A splitting wedge is built as a hollow V and its end is open. Close it, so that bark and mud can't pack inside.

All the edges to be covered lie in one plane. Datum: the cutting edge and the centre plane.
- Central knife, 15 mm thick, sharpened over its first 27 mm.
- Two cheeks, 10 mm thick. Their outer faces run from 8.4 mm off centre at 30 mm back to 75 mm off centre at 166 mm back.
- A cross plate from 170 to 182 mm back, 158 mm wide.

Split wood slides along the cheeks and must not catch. The end may touch the ground with about 2 kN. The hollows are vented elsewhere. Wet outdoor use; 600 a year.

Nothing heavy acts here, so a flat plate will do: 5 mm S355, laser cut, in the same weldable steel as common plate.

The outline follows the cheeks' outer faces exactly, which leaves no step along them for wood to catch on. At the back it runs straight on to 182 mm and covers the cross plate's edge. It is 149.5 mm wide there, so about 4 mm of the cross plate shows on each side as a ledge for the weld.

At the front the lid begins 3 mm behind the cutting edge with a blunt end 4 mm wide. The knife therefore meets the log first, and the lid has no thin point to burn away in welding.

The model, in FreeCAD:

```python
"""Wedge lid."""

import FreeCAD as App
import Part
from FreeCAD import Vector
from math import cos, radians, sin

BEAM_L = 1885
KNIFE_X = 1715
KNIFE_T = 15
KNIFE_L = BEAM_L - KNIFE_X
CHEEK_X, CHEEK_T, CHEEK_ANGLE, CHEEK_LAND = 30, 10, 26, 1
CHEEK_L = (KNIFE_L - CHEEK_X - (CHEEK_T - CHEEK_LAND) * sin(radians(CHEEK_ANGLE))) / cos(radians(CHEEK_ANGLE))
BACK_T = 12
LID_T = 5


def along(length, angle):
    return Vector(length * cos(radians(angle)), length * sin(radians(angle)), 0)


CHEEK_TIP = Vector(CHEEK_X, KNIFE_T / 2, 0) + along(CHEEK_LAND, 90 + CHEEK_ANGLE)
CHEEK_END = CHEEK_TIP + along(CHEEK_L, CHEEK_ANGLE)

side = [
    (3, 2),
    (CHEEK_TIP.x, CHEEK_TIP.y),
    (CHEEK_END.x, CHEEK_END.y),
    (KNIFE_L + BACK_T, CHEEK_END.y),
]
other_side = [(x, -y) for x, y in reversed(side)]

points = [Vector(x, y, 0) for x, y in side + other_side]
lid = Part.Face(Part.makePolygon(points + points[:1])).extrude(Vector(0, 0, LID_T))

result = lid
Part.show(result)
```
